- Holds an end-of-stroke sensor for a lift, and lets a fitter set the height at which the lift stops.
- Sensor: threaded M18 × 1, with one 24 mm nut. It looks through a window in a 15.9 mm steel plate at a passing roller, and its nose must reach about 15 mm into that plate.
- Mounting: the plate's outer face, with two M8 threads, 33 mm above and 33 mm below the sensor's middle position.
- Window: 66 mm along the roller's path, 44 mm across.
- Adjustment: 11 mm each way along the path, without changing the sensor's depth.
- Load: the sensor's own weight and its lead. Indoors, damp at times.
- Yearly need: 48.

Depth and position have to be set separately. The sensor therefore screws into the carrier, which fixes its depth with the nut, and the carrier slides on the plate.

It is a flat piece of 6.35 mm S235, 50 × 90 mm, with a tapped M18 × 1 hole in the middle; that thickness gives the fine thread six turns. Above and below, at 33 mm, are slots 9 mm wide for the M8 screws. Their ends are 22 mm apart between centres, which is the 11 mm of travel each way.

The 90 mm height leaves 7.5 mm of metal outside the slots, the 50 mm width 9.5 mm beyond their ends.

Laser cutting makes outline and slots in one pass; only the thread is machined. Zinc plating protects it and keeps the sliding face free of thick paint.

The part in CadQuery (millimetres):

```python
"""Sensor carrier."""

import cadquery as cq

T6 = 6.35
CLEAR = {5: 5.5, 6: 6.6, 8: 9, 10: 11, 12: 13.5, 16: 17.5}  # clearance holes for screws
SENSOR_D = 18
CARRIER_L, CARRIER_W, CARRIER_PITCH, CARRIER_SET = 50, 90, 66, 11  # a lift sensor is set so far each way
CARRIER_SCREWS = [(0, i * CARRIER_PITCH / 2) for i in (-1, 1)]

result = (
    cq.Workplane("XY")
    .box(CARRIER_L, CARRIER_W, T6, centered=(True, True, False))
    .edges("|Z")
    .fillet(5)
    .cut(
        cq.Workplane("XY")
        .pushPoints(CARRIER_SCREWS)
        .slot2D(2 * CARRIER_SET + CLEAR[8], CLEAR[8])
        .extrude(T6)
    )
    .cut(cq.Workplane("XY").circle(SENSOR_D / 2).extrude(T6))  # M18 x 1
)
```
